At the end of each drone arm, one piece must carry a motor and its speed controller.

Origin: the rotor's axis where it crosses the arm's axis; x outward, z up.

- Arm tube: 30 mm outside, ending at x = -34, with a 4.1 mm hole on top at x = -50 for a spring pin.
- A half clamp below the tube spans x = -62 to -37. Its M3 x 14 screws come up at x = -56 and -43, y = ±19, through ears 7 mm thick.
- Motor: base 56 mm across at z = 18, four M4 threads on a 44 mm circle at 45° to x. Three leads come down at x = 25, in a rubber grommet made for a 10 mm hole in a 2 mm panel.
- Controller: 42 x 22 x 11 mm, centred at x = -4, bonded by its top, which must shed its heat.
- A cover with a 70 mm round rim closes the underside at z = 0, on M3 screws at y = ±28.5.
- Thrust 65 N up, torque 1.6 N m.
- Outdoors in spray. 800 a year.

Heat and thrust meet in this piece, so I mill it from solid 6061. The motor's seat also draws heat from the controller, and the propeller's wash cools it. A plastic mount would insulate it.

The pod is a 70 mm disc, 18 mm high, pocketed from below to a 2 mm wall and a 2 mm ceiling. The controller bonds to that ceiling, and a 10 mm hole passes the motor's leads. Two bosses in the wall take the cover's screws.

A 45 mm wide neck holds half of the tube's seat. Beside the tube it is stepped down to 7 mm ears, tapped M3, which saves mass. Thrust pries about the far pair of screws: 65 x 56 / 13 = 280 N on the near pair, 140 N each, which M3 bears easily.

A 4 mm hole on the tube's centre line takes the spring pin. It stops the pod from turning on its round tube and sets the rotor upright.

The part in build123d (millimetres):

```python
"""Motor mount."""

import math
from build123d import *

UP = (Align.CENTER, Align.CENTER, Align.MIN)


def cos(degrees):
    return math.cos(math.radians(degrees))


CLEAR = {3: 3.4, 4: 4.5, 5: 5.5}  # clearance holes
DOWEL_D = 4
TUBE_D = 30
POD_D = 70
POD_WALL = 2
POD_TOP = 18
POD_CEILING = 2
POD_DOWEL = -50
NECK_TO, NECK_HALF, NECK_BLOCK, NECK_EAR, NECK_FILLET = 62, 22.5, 36, 7, 6
NECK_WAIST, NECK_COVE = 16, 6.5
POD_SCREWS = [(x, y) for x in (-56, -43) for y in (-19, 19)]
COVER_SCREWS = [(0, -28.5), (0, 28.5)]
COVER_BOSS = 8
COVER_TAP = 9
PHASE_HOLE, PHASE_HOLE_AT = 10, 25
MOTOR_PCD = 44
SQUARE = [(-1, -1), (1, -1), (1, 1), (-1, 1)]
MOTOR_HOLES = [(i * MOTOR_PCD / 2 * cos(45), j * MOTOR_PCD / 2 * cos(45)) for i, j in SQUARE]
ALONG_X = Rot(0, 90, 0)


def rod(d, start, end, mode=Mode.ADD, at=Location()):
    """A cylinder along the z of at, from start to end."""
    with Locations(at * Pos(0, 0, start)):
        Cylinder(d / 2, end - start, align=UP, mode=mode)


def bore(d, start, end, at=Location()):
    rod(d, start, end, Mode.SUBTRACT, at)


def pod_outline():
    """The round pod with the neck that grips the tube."""
    with BuildSketch() as outline:
        Circle(POD_D / 2)
        Rectangle(NECK_TO, 2 * NECK_HALF, align=(Align.MAX, Align.CENTER))
        fillet(outline.vertices().filter_by(lambda v: -NECK_TO + 1 < v.X < -1), NECK_FILLET)
        fillet(outline.vertices().group_by(Axis.X)[0], 3)
    return outline.sketch


def pod_room():
    """The controller's room, with a boss for each of the cover's screws."""
    with BuildSketch() as outline:
        Circle(POD_D / 2 - POD_WALL)
        with Locations(*[(x, y + math.copysign(COVER_BOSS / 2, y)) for x, y in COVER_SCREWS]):
            Circle(COVER_BOSS, mode=Mode.SUBTRACT)
        fillet(outline.vertices().filter_by(lambda v: abs(v.Y) > 1 and abs(v.X) > 1), NECK_COVE)
    return outline.sketch


with BuildPart() as mount:
    extrude(pod_outline(), amount=POD_TOP)
    with BuildSketch(Plane.YZ.offset(-NECK_TO)):  # the neck is stepped down to its two ears
        for s in (-1, 1):
            with Locations((s * (NECK_HALF + 4), POD_TOP + 4)):
                RectangleRounded(2 * (NECK_HALF + 4 - NECK_WAIST), 2 * (POD_TOP + 4 - NECK_EAR), NECK_COVE)
    extrude(amount=NECK_TO - NECK_BLOCK, mode=Mode.SUBTRACT)
    extrude(pod_room(), amount=POD_TOP - POD_CEILING, mode=Mode.SUBTRACT)
    bore(TUBE_D, -NECK_TO, -POD_D / 2 + 8, ALONG_X)
    with BuildSketch(Plane.XY.offset(POD_TOP)):
        with Locations(*MOTOR_HOLES):
            Circle(CLEAR[4] / 2)
        with Locations((PHASE_HOLE_AT, 0)):
            Circle(PHASE_HOLE / 2)
    extrude(amount=-POD_CEILING, mode=Mode.SUBTRACT)
    for x, y in POD_SCREWS:
        bore(3, 0, POD_TOP, Pos(x, y))
    for x, y in COVER_SCREWS:
        bore(3, 0, COVER_TAP, Pos(x, y))
    bore(DOWEL_D, 0, POD_TOP, Pos(POD_DOWEL, 0))

result = mount.part
```
